We need the 320 mm long bed of a ball screw axis, 1,200 a year, for dry indoor use. Heights are from its underside, lengths from its far end.

It carries a 12 mm wide, 275 mm long guide rail, seated 14 mm up and held by M3 screws into a loose tapped bar, 8 x 3 mm. The rail's block is 27 mm wide, and a carriage passes over the bed at 25.5 mm. A bearing block stands in the rail's seat on a tongue 12.26 mm wide, is screwed down in the same way, and has a 4 mm dowel at 282 mm, 9 mm off centre. Each end takes a plate on two 4 mm dowels (7.5 mm either side, 6 mm up) and two M4 screws (14 mm either side, 9.5 mm up). Below are M4 fixings in rows 30 mm apart and two 4 mm dowels on the centre line, at 163 and 233 mm. Switch brackets fix to the sides with M4 nuts. The bed may overhang its support and carry 19 N m.

Slots along the whole length and 384 m a year make this an extrusion, in 6063-T6. The rail lies inside a channel 28.5 mm wide, which clears its block by 0.75 mm a side. The channel's walls reach 25 mm, 0.5 below the carriage, and stiffen the overhanging bed.

The section includes T-slots for M4 square nuts below and in both sides, a slot for the tapped bar under the rail, and the core holes for the end screws, which then only need tapping. Corners have 0.4 mm radii for the die.

What must be accurate is milled. The rail's seat is 1 mm deep and 12.3 mm wide: the rail is pushed against one flank and clears the other by 0.3 mm, so the rail's width doesn't matter. The bearing block takes its place from the same flank, but its tongue has only 0.04 mm of play, so the seat's width does. Underneath, one dowel has a reamed hole and the other a slot 1 mm longer than it needs, so their pitch needn't agree exactly.

The part in CadQuery (millimetres):

```python
"""Base."""

import cadquery as cq
from math import radians, tan

AXIS = 46  # height of the screw
LEAD_IN = 0.3
TAP_DRILL = {2.5: 2.05, 3: 2.5, 4: 3.3}
DRILL_ANGLE = 140
REAM_STOCK, REAM_RUNOUT = 0.2, 0.8
TIGHT, EASY = -0.025, 0.02  # on the diameter of a reamed or bored hole
SLOT_TRAVEL = 1  # the second dowel of a pair stands in a slot, so that their pitch needn't agree
SIDE_ROOM = 0.3  # the rail bears on its seat's flank at -v, and stands this clear of the other flank
BASE_L, BASE_W, BASE_H = 320, 40, 25
CHANNEL_W, FLOOR = 28.5, 15
SEAT = 14  # milled seat for the rail; its flank at -v is the datum for rail, bearing block and dowels
PROFILE_R = 0.4
SIDE_SLOT_W, FOOT_SLOT_V = 18.5, 15
SIDE_SLOT = [(4.3, 1.2), (7.3, 3.7)]  # (width, depth) of each step; takes DIN 562 M4 square nuts
FOOT_SLOT = [(4.3, 1.5), (7.4, 5.5)]  # takes DIN 557 M4 square nuts
RAIL_SLOT = [(4.2, 3.5), (8.6, 6.9), (4.2, 8.2)]  # takes the nut strips
PORT_V, PORT_W, PORT_DEPTH = 14, 9.5, 13
DOWEL_D = 4
DOWEL_V = 7.5
DOWEL_W = 6
DOWEL_IN = 5
RAIL_W = 12
PLATE_T = 10
BLOCK_U = 277
BLOCK_GAP = 0.4  # only the tongue bears on the base
FOOT_DOWEL_L, FOOT_DOWEL_IN, FOOT_DOWEL_V = 8, 4.6, -9  # carries the screw's thrust into the base
KEY_L, KEY_IN, KEY_X = 8, 4.5, 35  # two dowels, in a reamed hole and a milled slot underneath, set the bed's place and direction on its support
CROSSING = 198
SEAT_W = RAIL_W + SIDE_ROOM
SEAT_V = SIDE_ROOM / 2
KEY_DEPTH = KEY_L - KEY_IN + 0.5
FOOT_DOWEL = (BLOCK_U + PLATE_T / 2, FOOT_DOWEL_V)
FOOT_DOWEL_DEPTH = FOOT_DOWEL_L - FOOT_DOWEL_IN + BLOCK_GAP
PORTS = [(side * PORT_V, PORT_W - AXIS) for side in (-1, 1)]
DOWELS = [(side * DOWEL_V, DOWEL_W - AXIS) for side in (-1, 1)]
KEYS = [(side * KEY_X, 0) for side in (-1, 1)]
KEY_HOLE, KEY_SLOT = [(CROSSING + x, y) for x, y in KEYS]

ENDS = [
    cq.Plane((0, 0, AXIS), (0, -1, 0), (-1, 0, 0)),
    cq.Plane((BASE_L, 0, AXIS), (0, 1, 0), (1, 0, 0)),
]  # z points out of the base


def turned(points):
    """A solid of revolution about z from (radius, z) corners."""
    return cq.Workplane("XZ").polyline(points).close().revolve(360, (0, 0), (0, 1))


def stepped_hole(*steps, lead=LEAD_IN, point=False):
    """The room of a hole down from z = 0: a lead-in, (diameter, depth) steps, and a drill's point."""
    outline, depth = [(0, 0), (steps[0][0] / 2 + lead, 0)], lead
    for d, bottom in steps:
        outline += [(d / 2, -depth), (d / 2, -bottom)]
        depth = bottom
    tip = steps[-1][0] / 2 / tan(radians(DRILL_ANGLE / 2)) if point else 0
    return turned([*outline, (0, -depth - tip)])


def dowel_hole(d, fit, depth):
    return stepped_hole((d + fit, depth), (d - REAM_STOCK, depth + REAM_RUNOUT), point=True)


def dowel_slot(depth, play=EASY):
    """The room of a slot along x, down from z = 0, that guides a dowel by its two flanks."""
    width = DOWEL_D + play
    mouth = width + 2 * LEAD_IN
    slot = cq.Workplane("XY").slot2D(SLOT_TRAVEL + width, width).extrude(-depth)
    return (
        cq.Workplane("XY")
        .slot2D(SLOT_TRAVEL + mouth, mouth)
        .extrude(LEAD_IN, both=True)
        .faces("<Z")
        .edges()
        .chamfer(LEAD_IN)
        .union(slot)
    )


def t_slot(steps, v, w, angle=0):
    """A slot's room along the base, from its mouth at (v, w) toward +w, turned by angle."""
    flank, top = [], 0
    for width, bottom in steps:
        flank += [(width / 2, top), (width / 2, bottom)]
        top = bottom
    return (
        cq.Workplane("YZ", origin=(0, v, w))
        .transformed(rotate=(0, 0, angle))
        .polyline(flank + [(-x, y) for x, y in reversed(flank)])
        .close()
        .extrude(BASE_L)
    )


def base_profile():
    """The extruded profile, with its slots and screw ports."""
    profile = (
        cq.Workplane("XY")
        .box(BASE_L, BASE_W, BASE_H, centered=(False, True, False))
        .cut(
            cq.Workplane("XY", origin=(0, 0, FLOOR))
            .box(BASE_L, CHANNEL_W, BASE_H, centered=(False, True, False))
        )
        .cut(t_slot(RAIL_SLOT, 0, FLOOR, 180))
    )
    for side in (-1, 1):
        profile = profile.cut(t_slot(SIDE_SLOT, side * BASE_W / 2, SIDE_SLOT_W, side * 90))
        profile = profile.cut(t_slot(FOOT_SLOT, side * FOOT_SLOT_V, 0))
    ports = (
        cq.Workplane("YZ")
        .pushPoints([(v, w + AXIS) for v, w in PORTS])
        .circle(TAP_DRILL[4] / 2)
        .extrude(BASE_L)
    )
    return profile.edges("|X").fillet(PROFILE_R).cut(ports)


def at_points(plane, points, tool):
    """Copies of a tool at points of a plane."""
    return (
        cq.Workplane(plane)
        .pushPoints(points)
        .eachpoint(lambda loc: tool.val().moved(loc), useLocalCoordinates=True)
    )


seat = (
    cq.Workplane("YZ", origin=(0, SEAT_V, 0))
    .polyline([
        (-SEAT_W / 2, SEAT),
        (SEAT_W / 2, SEAT),
        (SEAT_W / 2, FLOOR - LEAD_IN),
        (SEAT_W / 2 + LEAD_IN, FLOOR),
        (-SEAT_W / 2 - LEAD_IN, FLOOR),
        (-SEAT_W / 2, FLOOR - LEAD_IN),
    ])
    .close()
    .extrude(BASE_L)
)
foot_dowel = dowel_hole(DOWEL_D, EASY, FOOT_DOWEL_DEPTH).translate((*FOOT_DOWEL, FLOOR))
key_hole = (
    dowel_hole(DOWEL_D, EASY, KEY_DEPTH)
    .rotate((0, 0, 0), (1, 0, 0), 180)
    .translate((*KEY_HOLE, 0))
)
key_slot = (
    dowel_slot(KEY_DEPTH)
    .rotate((0, 0, 0), (1, 0, 0), 180)
    .translate((*KEY_SLOT, 0))
)

base = base_profile().cut(seat).cut(foot_dowel).cut(key_hole).cut(key_slot)
for end in ENDS:
    base = base.cut(at_points(end, PORTS, stepped_hole((4, PORT_DEPTH), lead=0.2)))
    base = base.cut(at_points(end, DOWELS, stepped_hole((DOWEL_D + TIGHT, DOWEL_IN), point=True)))

result = base
```
